- Closes an unused bearing bore in a pulley housing against dust and oil mist.
- Datum: the housing's side face. The seat is a recess 50 mm across and 4 deep, with a 0.5 lead-in; below it the bore narrows to 47.
- In some places a pulley's claws, 29.6 mm across, turn behind it and reach to 0.5 below the datum.
- Four M6 holes on a 65 mm circle surround the seat and must stay free.
- May stand out 15 mm at most.
- No load but handling. It comes off by hand, with a simple blade, when a gearbox is fitted on that side.
- Needed: 600 a year.

Nothing pushes on this cover, so an O-ring can both seal and hold it, and no screws are needed. It is turned from black acetal rod; 600 a year of a plain round part doesn't call for a mould.

A skirt of 49.8 mm enters the 50 mm recess and is 3.8 long, just short of the floor. Its groove leaves 1.2 mm for a 1.5 mm cord, which is squeezed by a fifth. Inside, the skirt is hollow to 42 mm, and the cover's underside lies level with the housing face, so the turning claws keep their 0.5 mm.

The rim is 52 mm across and 1.5 thick. It hides the lead-in and stays clear of the M6 holes, which begin 59 mm across. A notch 0.7 mm high is milled under one edge of the rim for the blade.

The model, in build123d:

```python
"""Bore cover."""

from build123d import *

BREAK, LEAD_IN = 0.5, 0.3  # chamfers of the rim and of the skirt's tip
PILOT_D = 50
COVER_D, COVER_T = 52, 1.5
PRY_H = 0.7  # a notch for a blade under one edge of the rim
SKIRT_L, SKIRT_T, SKIRT_PLAY, CAP_WALL = 3.8, 4, 0.2, 1.5
CORD_AT = 2
CORD_GROOVE_W = 2
CORD_GROOVE_DEEP = 1.2


def turned(*outline):
    """A half section of (radius, height) points, to be revolved about z."""
    with BuildSketch(Plane.XZ) as half:
        Polygon(*outline, align=None)
    return half.sketch


def cap_profile(outer, thick, seat_d):
    """A blanking cap: the flange stands on z = 0, the skirt points to -z."""
    r, root, floor = (seat_d - SKIRT_PLAY) / 2, seat_d / 2 - CORD_GROOVE_DEEP, thick - CAP_WALL
    lower, upper = -CORD_AT - CORD_GROOVE_W / 2, -CORD_AT + CORD_GROOVE_W / 2
    return turned((0, floor), (seat_d / 2 - SKIRT_T, floor), (seat_d / 2 - SKIRT_T, -SKIRT_L), (r - LEAD_IN, -SKIRT_L), (r, LEAD_IN - SKIRT_L),
                  (r, lower), (root, lower), (root, upper), (r, upper), (r, 0), (outer / 2, 0), (outer / 2, thick - BREAK), (outer / 2 - BREAK, thick), (0, thick))


with BuildPart() as cover:
    revolve(cap_profile(COVER_D, COVER_T, PILOT_D), Axis.Z)
    with Locations((-PILOT_D / 2, 0, 0)):
        Box(COVER_D, COVER_D, PRY_H, align=(Align.MAX, Align.CENTER, Align.MIN), mode=Mode.SUBTRACT)

result = cover.part
```
